Half of a toy robot's right boot, on the side facing the other foot. Datum: the floor under the thigh, in the joint between the halves; u toward the other foot, y backward, z up; places as (y, z).

- The outer half carries screw posts at (-30.5, 13) and (15, 22), ending 3 mm short of the joint. Its 2.9 mm pegs at (0, 26) and (0, 39) reach u 1.5.
- Two wheels and a pawl, each 14 mm long, turn on 2 x 24 mm pins at (-20.5, 7), (19.5, 7) and (-8.5, 12.5).
- The thigh, 7 x 10 mm, enters from above. It is hollow toward this half, 6.6 mm wide inside, to 1.5 mm beyond the joint.
- A 1.5 mm sole plate lies at z 2.9.
- The other boot slides past: stay within u 23.
- Screws, 2.3 x 8 mm, should be hidden between the feet.
- Loads: 67 N pull, 133 N pressure. 100,000 a year.

Splitting the boot along its length lets the thigh, axles and sole be laid in sideways and trapped, so this half needs no fasteners but two screws. It is an ABS shell 2 mm thick, reaching u 19.5.

The leg's pull must not rest on friction. Two bosses, 5.4 mm across at their tips, enter the hollow thigh and receive the outer half's pegs, which pass through it: the thigh is pinned twice, 13 mm apart.

Axle bosses end at u 7.2, 0.2 mm from the wheels. Their blind holes are 2.2 mm, looser than a 2 mm pin needs, so that three pins find their places together as the boot closes.

Screw wells run from the inner side and reach 3 mm past the joint to the posts. Two ledges hold the sole plate between them. A lip 1.2 mm high locates the halves. Tongue, toe cap, ankle bolt and vent are shallow reliefs in the skin.

CAD program (build123d, mm):

```python
"""Right boot inner."""

import functools
import math
from bisect import bisect
from itertools import accumulate
from build123d import *

X, Y, Z = Vector(1, 0, 0), Vector(0, 1, 0), Vector(0, 0, 1)
CUT = Mode.SUBTRACT
KEEP = Mode.INTERSECT
WALL = 2.0
LEAST_DRAFT, DRAFT, SKIN_DRAFT, SHUT_DRAFT = 0.6, 0.7, 1.5, 3
RIB = 1.1
LIP_W, LIP_PLAY, LIP_HIGH = 1.0, 0.1, 1.2
RELIEF = 0.6
PILOT_D = 1.8
CLEAR_D = 2.7
BOSS_D, WELL_D, WELL_OUT, SEAT = 4.6, 5.0, 7.4, 1.5
PIN_SEAT = 2.05
PIN_RUN = 2.15
PIN_LONG = 24
BOOT = (((1.5, -39, 29, -18.5, 18.5, 3.4), (7, -39.5, 29.5, -19.4, 19.4, 3.4), (14, -38.5, 28.5, -19.5, 19.5, 3.4),
         (21, -33, 26, -19, 19, 3.3), (28, -23.5, 22, -18, 18, 3.2), (34, -18.3, 18.3, -16.5, 16.5, 3),
         (40, -15.8, 15.8, -14.9, 14.9, 2.7), (46, -13.8, 13.8, -13.4, 13.4, 2.3)),
        None, (3, "flat"), ((0, 0, 1), (-1, 0, 0)))
END_PLAY = 0.2
THIGH_W = 7
THIGH_L = 10
BOOT_TOP = 55
THIGH_PEGS, THIGH_PEG_D = (26, 39), 3
TONGUE_W, TONGUE_Z = 18, (29, 43)
TOE_W, TOE_Z, ANKLE, SLASH = 21, (2.2, 7.5), (2, 32), ((-15, 26), (-10, 12))
BOOT_SCREWS, BOOT_SEAT_X = ((-30.5, 13), (15, 22)), 3
WHEEL_D, WHEEL_L, FRONT_AXLE, REAR_AXLE = 14, 14, -20.5, 19.5
PAWL_AT = (-8.5, 12.5)
PAWL_LIFT = 12
SOLE_Z, SOLE_T = 2.9, 1.5


def section(x, y0, y1, z0, z1, n, slope, side=0, mid=0):
    """The outline across X at x, widest at mid. n: 2 an ellipse, 3 full; (above, below). Both halves lean in by slope, the draft."""
    y, half, edges = (y0 + y1) / 2, (y1 - y0) / 2, []
    for high, power in zip((z1 - mid, z0 - mid), n):
        lean = min(slope * abs(high), 0.6 * half)
        turns = [k * math.pi / 400 for k in range(401)]
        rise = [abs(math.sin(t)) ** (2 / power) if 0 < k < 400 else 0 for k, t in enumerate(turns)]
        fine = [(y + (half - lean * r) * math.copysign(abs(math.cos(t)) ** (2 / power), math.cos(t)), mid + high * r) for t, r in zip(turns, rise)]
        run = [0, *accumulate(math.dist(a, b) for a, b in zip(fine, fine[1:]))]
        spots = [(bisect(run, s := run[-1] * k / 12) - 1, s) for k in range(1, 12)]
        inner = [[a + (b - a) * (s - run[i]) / (run[i + 1] - run[i]) for a, b in zip(fine[i], fine[i + 1])] for i, s in spots]
        ways = [Vector(0, -lean, way * high).normalized() * (run[-1] / 12) for way in (1, -1)]
        edges.append(Edge.make_spline([Vector(x, *p) for p in (fine[0], *inner, fine[-1])], ways, parameters=list(range(13)), scale=False))
    return Wire([edges[side < 0], Edge.make_line((x, y0, mid), (x, y1, mid))] if side else edges)


def rounded(row, depth, how):
    """Rows that close an end over depth: a "dome", a "barrel" about Z, or "flat" with an edge of that radius."""
    x, y0, y1, z0, z1, n = row
    y, out = (y0 + y1) / 2, []
    for f in (0.12, 0.2, 0.3, 0.4, 0.5, 0.6, 0.7, 0.8, 0.87, 0.93, 0.97, 0.99, 1):
        fy, fz = {"dome": (f, f), "barrel": (f, 1 - (1 - f) ** 4 * 1.3), "flat": (1, 1)}[how]
        edge = abs(depth) * (1 - f) * (how == "flat")
        out.append((x + depth * (1 - math.sqrt(1 - f * f)), y + (y0 - y) * fy + edge, y + (y1 - y) * fy - edge, z0 * fz + edge, z1 * fz - edge, n))
    return out


def even(rows):
    """Rows at even steps, on curves that pass through the given ones and never overshoot them."""
    flat = [(*r[:5], *r[5]) for r in rows]
    steps = [math.hypot(b[0] - a[0], max(abs(v - u) for u, v in zip(a[1:5], b[1:5]))) for a, b in zip(flat, flat[1:])]
    rates = [[(v - u) / h for u, v in zip(a, b)] for a, b, h in zip(flat, flat[1:], steps)]
    slopes = [rates[0], *([2 * p * q / (p + q) if p * q > 0 else 0 for p, q in zip(a, b)] for a, b in zip(rates, rates[1:])), rates[-1]]
    out, count = [], min(max(round(sum(steps) / 2.5), 20), 36)
    for i in range(count):
        s, k = i * sum(steps) / (count - 1), 0
        while k < len(steps) - 1 and s > steps[k]:
            s, k = s - steps[k], k + 1
        t, h = s / steps[k], steps[k]
        r = [(1 + 2 * t) * (1 - t) ** 2 * a + t * (1 - t) ** 2 * h * p + t * t * (3 - 2 * t) * b + t * t * (t - 1) * h * q
             for a, b, p, q in zip(flat[k], flat[k + 1], slopes[k], slopes[k + 1])]
        out.append((*r[:5], (r[5], r[6])))
    return out


def laid(form, inset):
    """The sections of a form, inset from its skin; an open end runs 1 past the skin's."""
    rows, start, end, _ = form
    rows = [(*r[:5], r[5] if isinstance(r[5], tuple) else (r[5], r[5])) for r in rows]
    near = [(rows[max(k - 1, 0)], rows[min(k + 1, len(rows) - 1)]) for k in range(len(rows))]
    rows = [(r[0], *(r[i] + inset * math.hypot(1, (b[i] - a[i]) / (b[0] - a[0])) * (1 if i % 2 else -1) for i in range(1, 5)), r[5])
            for r, (a, b) in zip(rows, near)]
    for way, how in ((1, start), (-1, end)):
        first, rest = (rows[0], rows[1:]) if way > 0 else (rows[-1], rows[-2::-1])
        first = (first[0] + way * (inset if how else -bool(inset)), *first[1:])
        rows = ((rounded(first, way * max(how[0] - inset, 1), how[1]) if how else [first]) + rest)[::way]
    return even(rows)


def frame(form):
    return Plane((0, 0, 0), x_dir=form[3][0], z_dir=form[3][1])


@functools.cache
def body(form, side, inset=0):
    """One half of a form, above (1) or below (-1) its seam; one that is inset from the skin reaches 0.5 past the seam."""
    rows = laid(form, inset)
    near = [(rows[max(k - 1, 0)], rows[min(k + 1, len(rows) - 1)]) for k in range(len(rows))]
    steep = [min(math.hypot(1, max(abs(b[1] - a[1]), abs(b[2] - a[2])) / (b[0] - a[0])), 4) for a, b in near]
    slope = math.tan(math.radians(SKIN_DRAFT))
    return Solid.make_loft([frame(form) * section(*r, slope * s, side, -0.5 * side * bool(inset)) for r, s in zip(rows, steep)])


def seam(form, inset):
    """The outline of a form in its seam, inset from the skin."""
    near, far = ([Vector(r[0], r[i], 0) for r in laid(form, inset)] for i in (1, 2))
    return frame(form) * Face(Wire([Edge.make_spline(near), Edge.make_line(near[-1], far[-1]), Edge.make_spline(far), Edge.make_line(far[0], near[0])]))


def pin(at, way, d, length, draft=DRAFT):
    """A round post or hole: d across at its tip, widening along way."""
    plane = Plane(Plane(at, z_dir=way).location * Rot(0, 0, 37))
    if not draft:
        return Solid.make_cylinder(d / 2, length, plane)
    return Solid.make_cone(d / 2, d / 2 + length * math.tan(math.radians(draft)), length, plane)


def slab(at, way, across, w, h, length, draft=DRAFT):
    """A rib or pocket: w (along across) by h at its tip, widening along way."""
    grow = length * math.tan(math.radians(draft))
    place = Plane(at, x_dir=across, z_dir=Vector(across).cross(Vector(way))).location * Pos(-w / 2, 0, -h / 2)
    return place * (Solid.make_wedge(w, length, h, -grow, -grow, w + grow, h + grow) if draft else Solid.make_box(w, length, h))


def prism(face, way, start, end):
    """An outline carried along way, between two distances from its own plane."""
    return Solid.extrude(Pos(way * start) * face, way * (end - start))


def beyond(way, at=(0, 0, 0)):
    """All that lies on that side of a plane."""
    return Plane(at, z_dir=way).location * Pos(-400, -400) * Solid.make_box(800, 800, 400)


def tongue(outer, inner, way):
    """The lip that stands from one half's rim into the other, along way."""
    return prism(outer, way, 0, LIP_HIGH) - prism(inner, way, -1, LIP_HIGH + 1)


def form_tongue(form, way, wall=WALL, lip=LIP_W):
    return tongue(seam(form, wall - lip), seam(form, wall - LIP_PLAY), way)


def form_rebate(form, way, wall=WALL, lip=LIP_W):
    return prism(seam(form, wall - lip - LIP_PLAY), way, -1, LIP_HIGH + 0.2)


def pilot(mouth, way, depth, d=PILOT_D):
    """The hole that a tapping screw cuts its thread in; it has its size 4 below the mouth."""
    tip = d - 2 * (depth - 4) * math.tan(math.radians(LEAST_DRAFT))
    return pin(Vector(mouth) + way * depth, -way, tip, depth + 1, LEAST_DRAFT)


def screw_well(seat, way, length=45):
    """The hollow of a screw's well: way points from the boss that it meets toward the screw's head."""
    return [pin(seat + way * SEAT, way, WELL_D, length, LEAST_DRAFT), pin(seat - way, way, CLEAR_D, SEAT + 2, 0)]


def turned(points, axis=Axis.Z):
    """A body of revolution through (radius, height) corners; a third number rounds that corner."""
    with BuildPart() as part:
        with BuildSketch(Plane((0, 0, 0), x_dir=Y if axis == Axis.X else X, z_dir=(Y if axis == Axis.X else X).cross(axis.direction))) as profile:
            with BuildLine():
                Polyline(*[p[:2] for p in points], close=True)
            make_face()
            for r, h, radius in (p for p in points if len(p) > 2):
                fillet(profile.vertices().sort_by_distance((r, h, 0))[0], radius)
        revolve(axis=axis)
    return part.part


def boot_cuff(inset=0):
    """The ring and the stepped cone on top of a boot."""
    if inset:
        return turned([(0, 41), (13.3 - inset, 41), (13.3 - inset, 46.2 - inset), (10.3 - inset, 47.4 - inset), (10 - inset, 49 - inset / 2), (7.8 - inset, 51.3 - inset / 2),
                       (7.4 - inset, BOOT_TOP - inset - 0.3), (0, BOOT_TOP - inset)])
    return turned([(0, 44.2), (13.4, 44.5, 0.6), (13.4, 46.9, 1), (10.2, 47.4), (9.6, 50.3, 0.8), (7.8, 51), (7.2, BOOT_TOP - 0.4, 0.8), (0, BOOT_TOP)])


def thigh_opening(out):
    return slab(out * (THIGH_W / 2 + 0.1) + Z * (BOOT_TOP - 1), -out, Y, THIGH_L + 0.1, 10, THIGH_W / 2 + 2, SHUT_DRAFT)


def boot_rim(out):
    """All above a boot's lower rim, which rises from the seam by the draft."""
    return beyond(Z - out * math.tan(math.radians(DRAFT)), Z * (BOOT[0][0][0] + 0.05))


def boot_half(side):
    """The inner (1) or outer (-1) half of the left boot."""
    out = -X * side
    axles = [Vector(0, FRONT_AXLE, WHEEL_D / 2), Vector(0, REAR_AXLE, WHEEL_D / 2), Vector(0, *PAWL_AT)]
    screws = [Vector(BOOT_SEAT_X, y, z) for y, z in BOOT_SCREWS]
    ankle = Vector(0, *ANKLE)
    with BuildPart() as half:
        add(body(BOOT, side))
        add(boot_cuff() & beyond(out))
        # Tongue, toe cap, ankle bolt and the slanted vent
        add(slab(out * TONGUE_W / 2 + Vector(0, -18, sum(TONGUE_Z) / 2), -out, Y, 20, TONGUE_Z[1] - TONGUE_Z[0], TONGUE_W / 2) & body(BOOT, side, -RELIEF))
        add(slab(out * TOE_W / 2 + Vector(0, -38, sum(TOE_Z) / 2), -out, Y, 12, TOE_Z[1] - TOE_Z[0], TOE_W / 2) & body(BOOT, side, -0.9))
        add(pin(ankle + out * 19.2, -out, 5.6, 4, 8))
        with BuildSketch(Plane.YZ, mode=Mode.PRIVATE) as vent:
            SlotCenterPoint([(a + b) / 2 for a, b in zip(*SLASH)], SLASH[0], 4.2)
        add(prism(vent.sketch.face(), out, 10, 25) - body(BOOT, side, RELIEF), mode=CUT)
        add([body(BOOT, side, WALL)], mode=CUT)
        add(boot_rim(out), mode=KEEP)
        if side > 0:
            add(form_tongue(BOOT, X) & slab(Z * 6, Z, X, 10, 90, 35.5, 0))
        else:
            add(form_rebate(BOOT, X) & slab(Z * 5.7, Z, X, 10, 90, 36.1, 0), mode=CUT)
        add([boot_cuff(WALL), pin(ankle + out * 17.2, -out, 2.6, 4, 8)], mode=CUT)
        # Bosses of the axles and screws, ledges for the sole, and what holds the thigh
        with BuildPart(mode=Mode.PRIVATE) as inside:
            add([pin(at + out * (WHEEL_L / 2 + END_PLAY), out, 4.2, 15) for at in axles])
            add([slab(out * 14.2 + Vector(0, -5, z), out, Y, 20, RIB - 0.1, 6) for z in (SOLE_Z - 0.75, SOLE_Z + SOLE_T + 0.75)])
            add([pin(at, out, WELL_OUT if side > 0 else BOSS_D, 25, LEAST_DRAFT) for at in screws])
            if side > 0:
                add([pin((THIGH_W / 2 - 2.1, 0, z), out, 5.4, 20, LEAST_DRAFT) for z in THIGH_PEGS])
            else:
                add([pin((-1.5, 0, z), out, THIGH_PEG_D - 0.1, 20, LEAST_DRAFT) for z in THIGH_PEGS])
                low, high = THIGH_PEGS[0] - 7, BOOT_TOP - 2.5
                add(slab((THIGH_W / 2 + 0.1, 0, (low + high) / 2), out, Y, RIB, high - low, 16))
                add(pin(Vector(-1.5, 0, 0) + pawl_stop(), out, 2.4, 22, LEAST_DRAFT))
            add(beyond(out, out * 6) - body(BOOT, side, WALL / 2) - boot_cuff(WALL / 2), mode=CUT)
        add(inside.part)
        # The pins stand in the outer half; the inner one leaves them more room
        add([pin(at + out * (PIN_LONG / 2 + 0.3 * (side > 0)), -out, PIN_RUN + 0.05 if side > 0 else PIN_SEAT, 6, LEAST_DRAFT) for at in axles], mode=CUT)
        if side > 0:
            add([s for at in screws for s in screw_well(at, out)], mode=CUT)
            add([pin((-deep, 0, z), -out, THIGH_PEG_D - 0.22, deep + 2, LEAST_DRAFT) for z, deep in zip(THIGH_PEGS, (16, 13))], mode=CUT)
        else:
            add([pilot(at, out, 9.5) for at in screws], mode=CUT)
        add(thigh_opening(out), mode=CUT)
    return half.part


@functools.cache
def make_left_boot_inner():
    return boot_half(1)


def pawl_stop():
    """The peg that the lifted pawl meets."""
    return Vector(0, *PAWL_AT) + Vector(0, -7, 2 + 1.2).rotate(Axis.X, -PAWL_LIFT)


part = make_left_boot_inner()

with BuildPart() as twin:
    add(mirror(part, Plane.YZ, mode=Mode.PRIVATE))

result = twin.part
```
